- Insulates one end of a stepper motor's stator and carries its end turns. The same piece must serve both ends: 40,000 a year.
- Datum: end face of the 23 mm long core, z = 0, outward positive. Angles from the first pole.
- Core: eight poles 5 mm wide, every 45°, from radius 16.5 to flat slot backs at 22.2.
- Coils: 110 turns of 0.265 mm wire a pole, standing 4.3 mm above the core.
- At one end, six 1 mm pins, each with a swaged barb 1.08 mm across, join winding and leads, and six 1.4 mm leads need an anchor against pulling.
- It must line up core and bracket: core keyway 1.6 mm wide outside radius 25, and a bracket slot from z = 4.1, 1.9 mm wide at its mouth and 1.6 mm at its end at z = 6.5, both at 90°.
- Keep clear: everything inside radius 16.2, outside radius 26.4 (the shell), and above z = 11; also four 3 mm tie screws at radius 24.8, at 45°, 135°, 225° and 315°.
- Winding at about 115 °C.

Liner, bobbin, terminal strip and cable anchor can all be one moulding. PA6-GF30 stays stiff at winding temperature and pulls straight out along the axis.

The liners are 1 mm thick at the core's face and reach 11.2 mm into the slots. Two pieces leave 0.6 mm between them in mid-core, so they never meet before they seat. There the wire is held off the iron by the liners on both sides.

Saddles 1 mm thick cover the pole ends. Fences 12 mm wide and 4.2 high keep the wire off the rotor, and an outer wall holds it from behind.

A block at 0° has six holes at 2.4 mm pitch, 0.01 mm under the pin size; the pins' barbs do the holding. At 270° an arch 9.2 mm high has a window, so a tie can hold the leads to its top bar.

The key at 90° rises to z = 6, which is 1.9 mm into the bracket's slot, and its foot goes 2 mm down into the core's keyway. At the other end, block and arch stay unused, which is cheaper than a second mould.

CAD program (CadQuery, mm):

```python
"""Slot insulator. Lines half of each slot, and carries the end turns, the terminals and the leads; z = 0 lies on the stack."""

import math
import cadquery as cq

LEAD_IN = 0.4
DRAFT_IN = 3.6
POLES = 8
POLE_W = 5
SHOE_R = 16.5
YOKE_R = 22.2
SLOT_R = 0.3
KEY_ANGLE = 90
KEY_W = 1.5
KEY_H = 6
KEY_FOOT = 2
KEY_R = 26.2
KEYWAY_R = 25
LINER_T, LINER_PLAY, LINER_L, LINER_DRAFT, FENCE_W, FENCE_H = 1, 0.05, 11.2, 0.5, 12, 4.2
COIL_MID_R = (SHOE_R + YOKE_R) / 2
WALL_IN_R, WALL_OUT_R = YOKE_R - LINER_PLAY - LINER_T, YOKE_R + 0.3
TERMINAL_D = 1
TERMINAL_IN = 3
TERMINAL_PITCH = 2.4
TERMINAL_R = 22.5
TERMINAL_BLOCK = (2.6, 14.6, 3.7)
TERMINAL_GRIP = 0.01
ARCH_ANGLE, ARCH_T, ARCH_W, ARCH_H, ARCH_WINDOW = 270, 1.5, 11, 9.2, (3.4, 6.4)  # the motor leads are tied to this arch of the insulator


def lean(height, degrees):
    return height * math.tan(math.radians(degrees))


def polar(radius, degrees):
    return radius * math.cos(math.radians(degrees)), radius * math.sin(math.radians(degrees))


def wall_corners(flat_r):
    """The corners of a polygon with a flat, flat_r from the axis, behind each pole."""
    return [polar(flat_r / math.cos(math.pi / POLES), (k + 0.5) * 360 / POLES) for k in range(POLES)]


def outline(corners, z):
    """A closed wire at height z through corners (a, b), or (a, b, radius) where a square one is rounded."""
    points = [cq.Vector(*corner[:2]) for corner in corners]
    path = cq.Workplane("XY", origin=(0, 0, z)).moveTo(points[0].x, points[0].y)
    for k in range(1, len(corners)):
        corner = points[k]
        if len(corners[k]) == 3:
            radius = corners[k][2]
            before = (points[k - 1] - corner).normalized() * radius
            after = (points[k + 1] - corner).normalized() * radius
            start, end = corner + before, corner + after
            middle = corner + (before + after) * (1 - math.sqrt(0.5))
            path = path.lineTo(start.x, start.y).threePointArc((middle.x, middle.y), (end.x, end.y))
        else:
            path = path.lineTo(corner.x, corner.y)
    return path.close().val()


def both_sides(half):
    """The corners of a stator slot from those beside the pole at 0, mirrored about the middle of the slot."""
    c, s = polar(1, 360 / POLES)
    other = [(u * c + v * s, u * s - v * c, *radius) for u, v, *radius in reversed(half)]
    return half + other[1:]


TERMINAL_SPOTS = [(TERMINAL_R, TERMINAL_PITCH * (k - 2.5)) for k in range(6)]


def arch_window():
    """The opening in the insulator's wall through which the tie of the motor leads passes."""
    spread = 2 * lean(ARCH_WINDOW[1], DRAFT_IN)
    return (
        cq.Workplane("XY")
        .polarArray(WALL_IN_R + ARCH_T / 2, ARCH_ANGLE, 360, 1)
        .rect(ARCH_T + spread, ARCH_WINDOW[0] + spread)
        .workplane(offset=ARCH_WINDOW[1])
        .polarArray(WALL_IN_R + ARCH_T / 2, ARCH_ANGLE, 360, 1)
        .rect(ARCH_T, ARCH_WINDOW[0])
        .loft(ruled=True)
    )


shoe, flank, back = SHOE_R + LINER_PLAY, POLE_W / 2 + LINER_PLAY, YOKE_R - LINER_PLAY


def liner_section(inset, z):
    """The liner's section at height z, where draft has taken inset off each of its sides."""
    tip = FENCE_W / 2 - inset
    a, b, c, r = shoe + inset, flank + inset, back - inset, SLOT_R - inset
    outer = both_sides([(a, tip), (a, b, r), (c, b, r), (c, lean(c, 180 / POLES))])
    t = LINER_T - inset
    a, b, c, r = shoe + t, flank + t, back - t, SLOT_R + inset
    inner = both_sides([(a, tip), (a, b, r), (c, b, r), (c, lean(c, 180 / POLES))])
    return outline(outer + inner[::-1], z)


liner = cq.Workplane(
    obj=cq.Solid.makeLoft([liner_section(0, 0), liner_section(lean(LINER_L, LINER_DRAFT), -LINER_L)], True)
)

# outer wall
insulator = (
    cq.Workplane("XY")
    .polyline(wall_corners(WALL_OUT_R))
    .close()
    .extrude(FENCE_H, taper=2 * LINER_DRAFT)
)

# terminal block
insulator = insulator.union(
    cq.Workplane("XY")
    .center(TERMINAL_R, 0)
    .rect(*TERMINAL_BLOCK[:2])
    .extrude(TERMINAL_BLOCK[2], taper=2 * LINER_DRAFT)
)

# arch
insulator = insulator.union(
    cq.Workplane("XY")
    .polarArray(WALL_IN_R + ARCH_T / 2, ARCH_ANGLE, 360, 1)
    .rect(ARCH_T, ARCH_W)
    .extrude(ARCH_H, taper=2 * LINER_DRAFT)
)

# key
key = (
    cq.Workplane("XY")
    .polarArray((YOKE_R + KEY_R) / 2, KEY_ANGLE, 360, 1)
    .rect(KEY_R - YOKE_R, KEY_W)
    .extrude(KEY_H, taper=LINER_DRAFT)
    .faces(">Z")
    .edges("|Y")
    .chamfer(LEAD_IN)
)
insulator = insulator.union(key)

# its foot, in the stack's keyway
foot_t = KEY_R - KEYWAY_R - SLOT_R
foot_draft = 2 * lean(KEY_FOOT, 2 * LINER_DRAFT)
insulator = insulator.union(
    cq.Workplane("XY")
    .polarArray(KEY_R - foot_t / 2, KEY_ANGLE, 360, 1)
    .rect(foot_t, KEY_W)
    .workplane(offset=-KEY_FOOT)
    .polarArray(KEY_R - foot_t / 2, KEY_ANGLE, 360, 1)
    .rect(foot_t - foot_draft, KEY_W - foot_draft)
    .loft(ruled=True)
)

insulator = insulator.cut(
    cq.Workplane("XY")
    .polyline(wall_corners(WALL_IN_R))
    .close()
    .workplane(offset=FENCE_H)
    .polyline(wall_corners(WALL_IN_R + lean(FENCE_H, 2 * LINER_DRAFT)))
    .close()
    .loft(ruled=True)
)

# fences that keep the wire off the rotor
insulator = insulator.union(
    cq.Workplane("XY")
    .polarArray(shoe + LINER_T / 2, 0, 360, POLES)
    .rect(LINER_T, FENCE_W)
    .extrude(FENCE_H, taper=2 * LINER_DRAFT)
)

# saddles
insulator = insulator.union(
    cq.Workplane("XY")
    .polarArray(COIL_MID_R, 0, 360, POLES)
    .rect(back - shoe - LINER_T, 2 * (flank + LINER_T))
    .extrude(LINER_T)
)

for k in range(POLES):
    insulator = insulator.union(liner.rotate((0, 0, 0), (0, 0, 1), k * 360 / POLES))

insulator = insulator.cut(arch_window())
insulator = insulator.cut(
    cq.Workplane("XY", origin=(0, 0, TERMINAL_BLOCK[2] - TERMINAL_IN))
    .pushPoints(TERMINAL_SPOTS)
    .circle((TERMINAL_D - TERMINAL_GRIP) / 2)
    .extrude(FENCE_H)
)

result = insulator
```
